Please design the piece that pulls a satellite dish positioner against its mast. It bears on the far side of the mast and is drawn in by the two legs of a U-bolt.

Take the middle of the face under the nuts as datum. The legs are M8, 88 mm apart, one either side of centre, with a washer and nut on each. Masts are round, 40 to 63.5 mm, painted or galvanised. On the largest mast the legs end about 35 mm beyond its far side, and washer and nut take 8.4 mm of that.

Each leg pulls 3 kN. In a gale the unit tries to turn round the mast, so grip matters more than looks. It lives outdoors in rain, from −25 to +70 °C. We need 60,000 a year.

One shape has to centre and grip every mast from 40 to 63.5 mm, which suggests a V. With an 80° V, a 40 mm mast touches about 15 mm from the middle and a 63.5 mm one about 24 mm, so the teeth run from 12 to 26 mm. Each flank has four steps. A round mast rests on only one of them, or on two at some sizes, and those bite through paint or zinc.

At 60,000 a year this is a progressive-die stamping in 2 mm S355, zinc plated. A flat bar would bend between the legs, so the part is a channel, 24 mm wide and 108 mm long. Its two flanges rise to 40 mm and carry the teeth, which makes sixteen in all. They slope down toward the ends, and a shallow rib is pressed into the back.

The V is deep enough that the largest mast stands only about 26 mm above the back. With 8.4 mm for washer and nut, that stays within the 35 mm of leg. The leg holes are 9 mm, for easy fitting on a roof.

The part in CadQuery (millimetres):

```python
"""Mast clamp. A channel along x, its back on z = 0 and its toothed flanges toward the mast."""

import cadquery as cq

U_SPAN = 88
U_HOLE = 9
CLAMP_L = 108
CLAMP_W = 24
CLAMP_H = 40
CLAMP_T = 2
CLAMP_END_H, CLAMP_NOTCH_H, CLAMP_NOTCH, CLAMP_MOUTH, CLAMP_TEETH, CLAMP_TOOTH_R = 7, 18, 7.5, 26, 4, 1  # the teeth's tips lie on a V of 80 degrees
CLAMP_HORN, CLAMP_SHOULDER = 3.5, (40, 16)
CLAMP_RIB_L, CLAMP_RIB_W, CLAMP_RIB_H, CLAMP_RIB_R = 50, 3.4, 1.2, 1.5


def channel_block(width, radius):
    """A block along x, standing on z = 0, with its two long bottom edges rounded."""
    block = cq.Workplane("XY").box(CLAMP_L, width, CLAMP_H + 2, centered=(True, True, False))
    return block.edges("|X and <Z").fillet(radius)


def clamp_edge():
    """The toothed edge of a clamp's flange, as (along, height) from one end to the other."""
    step, rise = (CLAMP_MOUTH - CLAMP_NOTCH) / CLAMP_TEETH, (CLAMP_H - CLAMP_NOTCH_H) / CLAMP_TEETH
    half = [(CLAMP_NOTCH + (k + 1) * step, CLAMP_NOTCH_H + (k + up) * rise) for k in range(CLAMP_TEETH) for up in (0, 1)]
    half += [(CLAMP_MOUTH + CLAMP_HORN, CLAMP_H), CLAMP_SHOULDER, (CLAMP_L / 2, CLAMP_END_H)]
    return [(-x, z) for x, z in half[::-1]] + half


channel = channel_block(CLAMP_W, 2 * CLAMP_T).cut(
    channel_block(CLAMP_W - 2 * CLAMP_T, CLAMP_T).translate((0, 0, CLAMP_T))
)
rib = (
    cq.Workplane("XY")
    .sketch()
    .rect(CLAMP_RIB_L + 2 * CLAMP_RIB_H, CLAMP_RIB_W + 2 * CLAMP_RIB_H)
    .vertices()
    .fillet(CLAMP_RIB_R + CLAMP_RIB_H)
    .finalize()
    .extrude(CLAMP_RIB_H, taper=45)
)
flange = (
    cq.Workplane("XZ")
    .polyline([(-CLAMP_L / 2, -1), (CLAMP_L / 2, -1), *clamp_edge()[::-1]])
    .close()
    .extrude(CLAMP_W, both=True)
    .edges("|Y")
    .filter(lambda e: e.Center().z > 0)
    .fillet(CLAMP_TOOTH_R)
)

result = (
    channel.intersect(flange)
    .union(rib.translate((0, 0, CLAMP_T)))
    .cut(rib)
    .faces("<Z")
    .workplane(origin=(0, 0, 0))
    .rarray(U_SPAN, 1, 2, 1)
    .hole(U_HOLE)
)
```
